A cloth cutter of about 7.6 kg is carried in one hand by this part, which stands on top of its motor. The motor barrel is 124 mm in diameter. Two M4 threads point at its axis, 41° either side of the top and 23 mm behind the barrel's front end; a connection box begins 37 mm behind that end. Lifting jerks reach 160 N upwards. Fingers must pass between this part and the barrel, and bare hands touch it all day. The maker needs 2,000 a year.

A die casting in A380 gives the bow and both curved feet in one piece, and it polishes well for the hand. The feet are 4.5 mm thick and follow the barrel's 62 mm radius.

The bow stands 13 mm ahead of the screws, so a driver reaches the countersunk heads beside it. Its top bar is 7 mm high and about 9.5 mm deep. The outer edges are rounded by 3 mm and the inner ones by 2 mm: edges only broken by polishing would press too hard under the bar, where bare fingers carry the cutter's 75 N. Taken as a simply supported beam of 70 mm, 160 N gives 2,800 N·mm on about 62 mm³, or 45 MPa, well below the alloy's yield; without the 2 mm radii it would be 43 MPa. The bow narrows from 12 mm deep at the feet, which also gives the die its draft.

The gap over the barrel is 30 mm. A gap of 20 mm would keep the loop lower, but it is too tight for a large hand, whose fingers measure some 22 mm across the middle knuckle and would jam against the barrel.

The model, in FreeCAD:

```python
"""Carrying loop, placed as on the cutter: y runs back, with the barrel's front end at y = 38; z runs up, with the barrel's axis at z = 353."""

import FreeCAD as App
import Part
from FreeCAD import Vector
from math import cos, radians, sin, tan

CLEAR = {3: 3.4, 4: 4.5, 5: 5.5, 8: 9}
CORE_DRAFT = 2
AXIS_Z = 353
MOTOR_R = 62
LOOP_Y, LOOP_TOP, LOOP_FOOT, LOOP_SCREW_Y, LOOP_ANGLE = 48, 452, 4.5, 61, 49


def prism(points, way):
    return Part.Face(Part.makePolygon(points + points[:1])).extrude(way)


def barrel(r):
    return Part.makeCylinder(r, 50, Vector(0, 30, AXIS_Z), Vector(0, 1, 0))


def runs_along_y(edge):
    middle = (edge.FirstParameter + edge.LastParameter) / 2
    return abs(edge.tangentAt(middle).y) >= 0.5


def round_top(shape, r):
    """Round the two upper edges that run along y."""
    edges = [e for e in shape.Edges if runs_along_y(e) and e.CenterOfMass.z > 400]
    return shape.makeFillet(r, edges)


def round_axis(r, angle):
    """x and z of a point at that radius and angle from the motor's axis."""
    return r * cos(radians(angle)), AXIS_Z + r * sin(radians(angle))


def on_band(angle, y, above=0):
    """A point on the motor band and the way in."""
    x, z = round_axis(MOTOR_R + above, angle)
    return Vector(x, y, z), Vector(-cos(radians(angle)), 0, -sin(radians(angle)))


def loop_opening():
    corners = [(-33.5, 395), (33.5, 395), (31.5, LOOP_TOP - 7), (-31.5, LOOP_TOP - 7)]
    opening = prism([Vector(x, 30, z) for x, z in corners], Vector(0, 50, 0))
    return round_top(opening, 16).fuse(barrel(MOTOR_R))


def rounded_outline(x0, x1, y0, y1, r, z):
    """Rectangle with rounded corners; x0 to y1 are those of the corners' centres."""
    centres = [(x1, y1), (x0, y1), (x0, y0), (x1, y0)]
    arcs = [
        Part.makeCircle(r, Vector(x, y, z), Vector(0, 0, 1), 90 * i, 90 * (i + 1))
        for i, (x, y) in enumerate(centres)
    ]
    edges = []
    for arc, following in zip(arcs, arcs[1:] + arcs[:1]):
        start = arc.valueAt(arc.LastParameter)
        end = following.valueAt(following.FirstParameter)
        edges += [arc, Part.makeLine(start, end)]
    return Part.Wire(edges)


def loop_casting():
    corners = [(LOOP_Y - 6, 395), (LOOP_Y + 6, 395), (LOOP_Y + 4.7, LOOP_TOP + 1), (LOOP_Y - 4.7, LOOP_TOP + 1)]
    side = prism([Vector(-50, y, z) for y, z in corners], Vector(100, 0, 0))

    corners = [(-41, 395), (41, 395), (38.5, LOOP_TOP), (-38.5, LOOP_TOP)]
    bow = prism([Vector(x, LOOP_Y - 8, z) for x, z in corners], Vector(0, 16, 0))
    bow = round_top(bow, 23).common(side).removeSplitter()
    bow = bow.makeFillet(3, [e for e in bow.Edges if e.CenterOfMass.z > 396 and not runs_along_y(e)])

    y0, y1 = LOOP_Y - 5, LOOP_SCREW_Y + 7
    r, height = 3, 30
    centres = (31 + r, 49.5 - r, y0 + r, y1 - r)
    foot = Part.makeLoft(
        [
            rounded_outline(*centres, r, 385),
            rounded_outline(*centres, r - height * tan(radians(CORE_DRAFT)), 385 + height),
        ],
        True,
        True,
    ).common(barrel(MOTOR_R + LOOP_FOOT))
    feet = [foot, foot.mirror(Vector(0, 0, 0), Vector(1, 0, 0))]

    casting = bow.multiFuse(feet).cut(loop_opening()).removeSplitter()
    bar_edges = [
        e for e in casting.Edges
        if abs(e.CenterOfMass.z - (LOOP_TOP - 7)) < 0.1 and not runs_along_y(e)
    ]
    return casting.makeFillet(2, bar_edges)  # for bare fingers; runs on from the bar down the inside of the bow


LOOP_SCREWS = [on_band(a, LOOP_SCREW_Y, LOOP_FOOT) for a in (LOOP_ANGLE, 180 - LOOP_ANGLE)]

result = loop_casting()
for point, way in LOOP_SCREWS:
    head_r = (2.24 * 4 + 0.1) / 2
    hole = Part.makeCylinder(CLEAR[4] / 2, 6, point, way)
    countersink = Part.makeCone(head_r, 0, head_r, point, way)
    result = result.cut(hole.fuse(countersink))

Part.show(result)
```
